Design the upper of an astronaut's boot for a tin walking toy. One shape fits both feet, 40,000 a year. Datum: underside of the sole, z up, y toward the heel, x = 0 in the middle.

The sole is a pan, 26.4 wide with a rim 2.2 high. Its toe is a half circle ending at y −35.8, and its heel ends at 27.6 with 10 mm corners. In its underside are four recesses, 1.2 deep and 4.2 wide, open to the sides at y −22 and 13 and reaching in to x ±9.6.

Inside the foot a roller mechanism, 15 wide, rises to z 11.5. The leg, 23 wide and 33 long, is centred at y −3 and swings 8.6 degrees each way about a pin at y −8, z 6.5. Its hem is at z 10.5 at the sides and 14.8 front and rear.

The boot goes on last, down over the leg. It carries only knocks, and must not drag on the table 2.5 below the sole.

With knocks as the only load, 0.22 mm tinplate is enough. It is blanked with its finish on, drawn and trimmed.

The upper stands on the sole's rim, and a skirt steps out round the rim with 0.08 mm of play and reaches down to z 1.5. That locates the boot on all sides. Four tabs, 3.4 mm wide with rounded tips, fold inward from the skirt into the recesses. Folded, they lie about 1 mm above the sole's underside, so they cannot scrape the table.

The top is at z 16.5, well above the mechanism. Over that height the toe is drawn sloping back 18 mm, of which the opening leaves the first 14, while the sides draw in by 7.3 mm.

The leg is nearly as wide as the boot, so a plain hole in the top would leave no room for it. The opening is cut right across instead. It dips to z 9 at the sides, below the leg's hem, and rises to 15.3 at front and rear, which follows the hem.

The model, in CadQuery:

```python
"""Boot."""

import math
import cadquery as cq

TIN = 0.22
LAP_GAP = 0.08
ANKLE_Y = -3  # the leg's middle on the foot
SOLE_W, TOE_Y, HEEL_Y, HEEL_R = 26.4, -35.8, 27.6, 10
SOLE_H = 2.2
RECESS_Y = (-22, 13)
RECESS_H = 1.2
BOOT = [(SOLE_H, 0, 0), (4, 0.15, 0.5), (7, 0.5, 2.2), (10, 1.1, 5.2), (13, 2.3, 9.4), (15.2, 4.6, 13.6), (16.5, 7.3, 18)]  # z, inset, set-back of the toe
BOOT_RIM, BOOT_TAB = 1.5, (3.4, 3.3)
BOOT_SCOOP = [(4.5, 9), (13, 14.3), (18.7, 15.3), (18.7, 18)]  # half of the opening for the leg, seen from the side
SCOOP_R = 8


def polar(radius, degrees, centre=(0, 0)):
    return centre[0] + radius * math.cos(math.radians(degrees)), centre[1] + radius * math.sin(math.radians(degrees))


def through(rows, count):
    """Rows at even steps, on curves that pass through the given ones and never overshoot them."""
    steps = [math.dist(a, b) for a, b in zip(rows, rows[1:])]
    rates = [[(v - u) / h for u, v in zip(a, b)] for a, b, h in zip(rows, rows[1:], steps)]
    slopes = [rates[0], *([2 * p * q / (p + q) if p * q > 0 else 0 for p, q in zip(a, b)] for a, b in zip(rates, rates[1:])), rates[-1]]
    out = []
    for i in range(count):
        s, k = i * sum(steps) / (count - 1), 0
        while k < len(steps) - 1 and s > steps[k]:
            s, k = s - steps[k], k + 1
        t, h = s / steps[k], steps[k]
        out.append([(1 + 2 * t) * (1 - t) ** 2 * a + t * (1 - t) ** 2 * h * p + t * t * (3 - 2 * t) * b + t * t * (t - 1) * h * q for a, b, p, q in zip(rows[k], rows[k + 1], slopes[k], slopes[k + 1])])
    return out


def shoe(z, inset, toe):
    half, radius, heel = SOLE_W / 2 - inset, HEEL_R - inset, HEEL_Y - inset
    ball = TOE_Y + toe + half
    return (
        cq.Workplane("XY", origin=(0, 0, z))
        .moveTo(half, ball)
        .lineTo(half, heel - radius)
        .threePointArc(polar(radius, 45, (half - radius, heel - radius)), (half - radius, heel))
        .lineTo(radius - half, heel)
        .threePointArc(polar(radius, 135, (radius - half, heel - radius)), (-half, heel - radius))
        .lineTo(-half, ball)
        .threePointArc((0, ball - half), (half, ball))
        .close()
    )


def boot_form(grow):
    """Above the sole's rim."""
    rows, wires = through(BOOT, 22), []
    for k, (z, inset, toe) in enumerate(rows):
        below, above = rows[max(k - 1, 0)], rows[min(k + 1, len(rows) - 1)]
        side, front = (math.atan2(above[i] - below[i], above[0] - below[0]) for i in (1, 2))
        rise = {0: 0, len(rows) - 1: grow}.get(k, grow * math.sin(side))
        wires.append(shoe(z + rise, *(v - (grow - rise * math.sin(s)) / math.cos(s) for v, s in ((inset, side), (toe, front)))).val())
    return cq.Workplane(obj=cq.Solid.makeLoft(wires))


def boot_body(grow, rim):
    """With the skirt that steps out round the sole."""
    inset = -LAP_GAP - TIN - grow
    skirt = shoe(rim, inset, inset).extrude(SOLE_H + TIN + grow - rim)
    return boot_form(grow).union(skirt)


scoop = (
    cq.Workplane("YZ", origin=(-SOLE_W, ANKLE_Y, 0))
    .polyline([*BOOT_SCOOP, *((-y, z) for y, z in reversed(BOOT_SCOOP))])
    .close()
    .extrude(2 * SOLE_W)
    .edges("|X")
    .filter(lambda e: e.Center().z < 15)
    .fillet(SCOOP_R)
)

boot = boot_body(0, BOOT_RIM).cut(boot_body(-TIN, 0)).cut(scoop)

width, length = BOOT_TAB
middle, bend = SOLE_W / 2 + LAP_GAP + TIN / 2, BOOT_RIM - RECESS_H + TIN / 2 - 0.1
centre = (-bend, -0.1)
outer, inner = bend + TIN / 2, bend - TIN / 2
for y in RECESS_Y:
    tab = (
        cq.Workplane("XZ", origin=(middle, y + width / 2, BOOT_RIM))
        .moveTo(TIN / 2, 0)
        .lineTo(TIN / 2, -0.1)
        .threePointArc(polar(outer, -45, centre), (-bend, -0.1 - outer))
        .lineTo(-length, -0.1 - outer)
        .lineTo(-length, -0.1 - inner)
        .lineTo(-bend, -0.1 - inner)
        .threePointArc(polar(inner, -45, centre), (-TIN / 2, -0.1))
        .lineTo(-TIN / 2, 0)
        .close()
        .extrude(width)
        .edges("|Z and <X")
        .fillet(width / 2 - 0.1)
    )
    boot = boot.union(tab).union(tab.mirror("YZ"))

result = boot
```
